- A hydraulic power pack has to hang on the bulkhead of a driverless forklift; this part carries it.
- Datum: the bulkhead's face and, on it, the pack's middle.
- Pack: its manifold is 130 mm wide and 80 mm high, and its back stands 63 mm off the bulkhead. Two M10 threads in that back lie 28 mm either side of the middle, at mid-height.
- Bulkhead: four M8 weld nuts, 105 mm either side and 22 mm above and below the middle.
- An oil tank 220 mm wide begins 55 mm below the middle.
- Load: 27 kg with oil, its centre 128 mm from the bulkhead; allow three times its weight for bumps, 800 N.
- Fitters reach the bulkhead from the pack's side only.
- 100 a year, indoors, near oil.

Fitters can reach only from the front, so the bracket goes on the pack first, and its wall screws must lie outside the 130 mm manifold. That suggests a hat: a raised middle for the pack and a foot on each side.

It is one strip of 4 mm S235, laser-cut, bent four times and painted. The inner bends have a radius of 4 mm, one thickness. The raised face is 124 mm wide and stands 63 mm off the wall; the feet reach 125 mm from the middle, where a key has a straight way to the M8 screws.

The strip is 76 mm high, which keeps it clear of the tank. Its two standing webs carry the pack on edge: 800 N x 128 mm / 7,700 mm³ = 13 MPa. The feet are the weak spot, since they bend flat. The pack tips about the strip's lower edge, so the two upper screws, 60 mm above it, pull with 800 N x 128 mm / 60 mm = 1,700 N, or 850 N each. From screw to web is 43 mm, and a foot's section is 76 mm x (4 mm)² / 6 = 203 mm³: 850 N x 43 mm / 203 mm³ = 180 MPa. S235 yields at 235 MPa, so the feet hold, but with a margin of only 1.3. Holes are 11 mm for the pack and 9 mm for the wall.

CAD program (CadQuery, mm):

```python
"""Pump bracket, drawn at its place in the truck: the bulkhead's face is at x = 687, the pack's middle at y = 290, z = 640.

+x points from the bulkhead to the pack, +z up.
"""

import cadquery as cq

SIDES = (-1, 1)
WALL_T = 5
BULKHEAD_X = 682
ROOM_X = BULKHEAD_X + WALL_T
PUMP_AT = (815, 290)
PUMP_Z = 640
MANIFOLD = (130, 130, 80)
PUMP_BRACKET_T = 4
PUMP_BRACKET_HALF = 62
PUMP_BRACKET_FOOT = 125
PUMP_BRACKET_H = 76


def outline(corners, on):
    """A closed outline through corners (u, v), or (u, v, radius) where it is rounded."""
    points = [corner[:2] for corner in corners]
    rounded = [corner for corner in corners if len(corner) == 3]
    wire = cq.Wire.makePolygon([cq.Vector(u, v, 0) for u, v in points], close=True)
    for u, v, radius in rounded:
        corner = min(wire.Vertices(), key=lambda p: (p.Center() - cq.Vector(u, v, 0)).Length)
        wire = wire.fillet2D(radius, [corner])
    return on.newObject([wire.moved(on.plane.location)]).toPending()


FREE = {3: 3.4, 4: 4.5, 5: 5.5, 6: 6.6, 8: 9, 10: 11, 12: 13.5, 16: 17.5}
PUMP_FEET = [(PUMP_AT[1] + s * (PUMP_BRACKET_FOOT - 20), PUMP_Z + k * 22) for s in SIDES for k in SIDES]
PUMP_BACK, PUMP_BOLT_Y = PUMP_AT[0] - MANIFOLD[0] / 2, 28

t, half, foot = PUMP_BRACKET_T, PUMP_BRACKET_HALF, PUMP_BRACKET_FOOT
hat = [(PUMP_BACK, half, 2 * t), (ROOM_X + t, half, t), (ROOM_X + t, foot), (ROOM_X, foot), (ROOM_X, half - t, 2 * t),
       (PUMP_BACK - t, half - t, t)]
part = outline(
    [*hat, *((x, -y, *r) for x, y, *r in reversed(hat))],
    cq.Workplane("XY", origin=(0, PUMP_AT[1], PUMP_Z)),
).extrude(PUMP_BRACKET_H / 2, both=True)

feet_holes = cq.Workplane("YZ", origin=(ROOM_X, 0, 0)).pushPoints(PUMP_FEET).circle(FREE[8] / 2).extrude(t)
pump_holes = (
    cq.Workplane("YZ", origin=(PUMP_BACK - t, 0, 0))
    .pushPoints([(PUMP_AT[1] + s * PUMP_BOLT_Y, PUMP_Z) for s in SIDES])
    .circle(FREE[10] / 2)
    .extrude(t)
)

result = part.cut(feet_holes).cut(pump_holes)
```
